The open container of a 2 V standby cell. It stands on a rack, holds acid and plates, and lets the keeper read the level. Heights are from its underside.
- Stand within 145 x 206 mm.
- Hold acid of 1.24 kg/l up to 319 mm, for many years.
- Take a loose plate support of 130 x 191 mm on the floor, its lower edges chamfered 2 mm.
- Take a plate stack of 127.5 x 191.5 mm between 20 and 264 mm, lowered from above. End packings will be shaped to the walls.
- Take the straps that join the plates, up to 134.5 mm across the jar's width, between 278 and 292 mm.
- Carry a glued lid. Its skirt ends at 333 mm, and above that a groove 17.5 mm deep lies between outlines of 141 x 202 and 136 x 197 mm at its mouth, narrowing 0.5° on each side.
- 20,000 a year.

The level must be seen through the wall and the acid borne for years, so I choose clear SAN, injection moulded on a polished core.

Acid 315 mm deep presses 3.8 kPa at the floor. A strip of the long wall, 192 mm between corners and 4 mm thick, then sees about 4.4 MPa, which is low for SAN. The wall keeps 4 mm all the way up, and both faces lean 0.5° so that the deep core draws out. At the floor that leaves 130.9 x 191.9 mm, about 0.4 mm a side round the plate support. The inner floor edge has a 2 mm radius to suit its chamfer. At 278 mm the long walls stand 135.6 mm apart, so the straps go in with just under 0.6 mm a side.

At 333 mm the wall steps in to a tongue 16 mm high and 1.9 mm thick at its root, with 0.3 mm for glue on each side and a lead-in at the tip. The sprue stands in a 12 mm dimple, 0.8 mm deep, so its scar can't rock the jar.

Through a plain clear wall the keeper sees the acid, but can't tell whether it is enough. So I have two lines hot-stamped on the outside, "max" at 319 mm and "min" at 295 mm, which is 3 mm above the straps. Cells stand close together on a rack and hide each other's sides, so all four walls get the lines, whichever one faces the keeper. A mandrel inside the jar backs the walls under the stamps.

The part in CadQuery (millimetres):

```python
"""Jar."""

from math import copysign, radians, tan
import cadquery as cq

DEEP_DRAFT = 0.5
PLAY = 0.2
WIDTH, LENGTH, LID_TOP, CORNER_R = 145, 206, 354, 7
SKIRT_H = 21
SKIRT_T = 2
LIP_T = 2.5
SEAM_PLAY = 0.3
JAR_H, JAR_INSET, JAR_EDGE_R = LID_TOP - SKIRT_H, 0.2, 6
JAR_T, TONGUE_H, TONGUE_LEAD, DIMPLE_D, DIMPLE_DEPTH = 4, 16, 0.6, 12, 0.8


def lean(height, angle=DEEP_DRAFT):
    """How far a drafted wall moves in over its height."""
    return abs(height) * tan(radians(angle))


def case_block(inset, z, h, lead=0):
    """The cell's outline, set in by inset at z, that narrows over h (downward if negative), and by lead more at its end."""
    end = inset + lean(h)
    lead_in = [(z + h - copysign(2 * lead, h), end)] if lead else []
    sections = []
    for level, step in ((z, inset), *lead_in, (z + h, end + lead)):
        outline = (
            cq.Sketch()
            .rect(WIDTH - 2 * step, LENGTH - 2 * step)
            .vertices()
            .fillet(max(CORNER_R - inset, LIP_T / 2))
            .reset()
        )
        sections.append(outline.moved(cq.Location(cq.Vector(0, 0, level))))
    return cq.Workplane("XY").placeSketch(*sections).loft(ruled=True)


jar = case_block(JAR_INSET, JAR_H, -JAR_H).edges("<Z").fillet(JAR_EDGE_R)
jar = jar.union(case_block(SKIRT_T + SEAM_PLAY, JAR_H, TONGUE_H, lead=TONGUE_LEAD))  # tongue for the lid's groove
jar = jar.cut(case_block(JAR_INSET + JAR_T - lean(TONGUE_H), JAR_H + TONGUE_H, JAR_T - JAR_H - TONGUE_H))
jar = jar.edges(
    cq.selectors.BoxSelector((-WIDTH, -LENGTH, JAR_T - PLAY), (WIDTH, LENGTH, JAR_T + PLAY))
).fillet(JAR_EDGE_R - JAR_T)
jar = jar.cut(cq.Workplane("XY").circle(DIMPLE_D / 2).extrude(DIMPLE_DEPTH))  # keeps the sprue's scar off the rack

# Level lines, hot-stamped on all four walls after moulding: "max" at z = 319, "min" at z = 295
result = jar
```
